Shoulder and elbow of a robot arm are joined by a straight hollow member, and their shoulders stand 397.5 mm apart. At both ends a spigot, 108 mm in diameter and 30 mm long, reaches into it, with eight radial M5 threads 15 mm from the shoulder, at 22.5° and every 45° from there, and a slot for a 4 mm radial pin at 0°, 26 mm from the shoulder; the skin beyond is 119 mm round, and a rubber band on a 116 mm seat, 38 mm wide, hides each circle of countersunk screws. The member takes up to 520 N m of bending and 240 N m of twist, passes a loose cable harness and houses a 74 mm circuit board in one end. Yearly need: 300.

The countersunk screws settle the wall. An M5 head needs 3.15 mm of depth, so the 4 mm between the 108 mm socket and the 116 mm band seat still leaves a short straight hole under it.

Turned from 6061-T6, the tube has both sockets, 31 mm deep, on one axis. Between them the bore is 107 mm and the outside 115 mm, again a 4 mm wall, and gives the harness and the board plenty of room. Soft steps lead up to the 119 mm collars.

At 520 N m the waist sees 520 000 / 37 400 mm³ = 14 MPa. At a screw circle, counting the eight countersinks at their full 11.8 mm, it is about 19 MPa, low for this alloy. One reamed 4 mm hole at each end takes the pin that clocks the joint, midway between two screws.

The part in CadQuery (millimetres):

```python
"""Upper arm tube."""

import math
import cadquery as cq

UPPER_ARM = 722.5
LEAD = 0.5  # lead-in chamfer
EASE = 0.3  # edge break
BAND = 1.5
SUNK = 0.3  # countersunk heads lie this far under the surface
CLEARANCE = 5.5
PIN_IN = 4  # a tube's clocking pin stands this far inside the end of the spigot
PIN_D = 4  # clocks that link
MEDIUM_FRONT = 85
ARM_D = 119
SHOULDER_NECK, ELBOW_NECK = 129, 105.5
SCREW_M, SCREW_COUNT, SCREW_START = 5, 8, 22.5
ARM_SPIGOT = (108, 96, 30)
STEP_R = 12  # the soft steps between collar and waist
ARM_WAIST = 115
ARM_BAND = 38
ARM_BARREL_END = -5.5
ARM_BORE = 107
ARM_TUBE = UPPER_ARM - SHOULDER_NECK - ELBOW_NECK - MEDIUM_FRONT + ARM_BARREL_END

end, recess, (socket, _, depth) = ARM_TUBE, ARM_D - 2 * BAND, ARM_SPIGOT
hole_depth = (recess - socket) / 2 + 1

# (diameter, z)
section = [
    (socket, 0), (recess, 0), (recess, ARM_BAND), (ARM_D, ARM_BAND),
    (ARM_D, 50), (ARM_WAIST, 61), (ARM_WAIST, end - 67), (ARM_D, end - 56),
    (ARM_D, end - ARM_BAND), (recess, end - ARM_BAND), (recess, end), (socket, end),
    (socket, end - depth - 1), (ARM_BORE, end - depth - 2), (ARM_BORE, depth + 2), (socket, depth + 1),
]

tube = (
    cq.Workplane("XZ")
    .polyline([(d / 2, z) for d, z in section])
    .close()
    .revolve(360, (0, 0, 0), (0, 1, 0))
)

# soft steps
tube = tube.edges(
    cq.selectors.BoxSelector((-1, -1, 49), (1, 1, 62))
    + cq.selectors.BoxSelector((-1, -1, end - 68), (1, 1, end - 55))
).fillet(STEP_R)

# lead-ins of the sockets, then the outer edges of the collars and of the ends
tube = tube.faces("<Z or >Z").edges(cq.selectors.RadiusNthSelector(0)).chamfer(LEAD)
tube = tube.faces("|Z").edges(cq.selectors.RadiusNthSelector(-1)).chamfer(EASE)
tube = tube.faces("<Z or >Z").edges(cq.selectors.RadiusNthSelector(-1)).chamfer(EASE)


def facing_out(angle):
    """A workplane that touches the recess at this angle, with its x along the tube."""
    a = math.radians(angle)
    out = cq.Vector(math.cos(a), math.sin(a), 0)
    return cq.Workplane(cq.Plane(origin=out * (recess / 2), xDir=(0, 0, 1), normal=out))


# countersunk screw holes
for k in range(SCREW_COUNT):
    tube = (
        tube.copyWorkplane(facing_out(SCREW_START + 360 * k / SCREW_COUNT))
        .pushPoints([(depth / 2, 0), (end - depth / 2, 0)])
        .cskHole(CLEARANCE, 2.24 * SCREW_M + 2 * SUNK, 90, depth=hole_depth)
    )

# clocking pins
tube = (
    tube.copyWorkplane(facing_out(0))
    .pushPoints([(depth - PIN_IN, 0), (end - depth + PIN_IN, 0)])
    .hole(PIN_D, depth=hole_depth)
)

result = tube
```
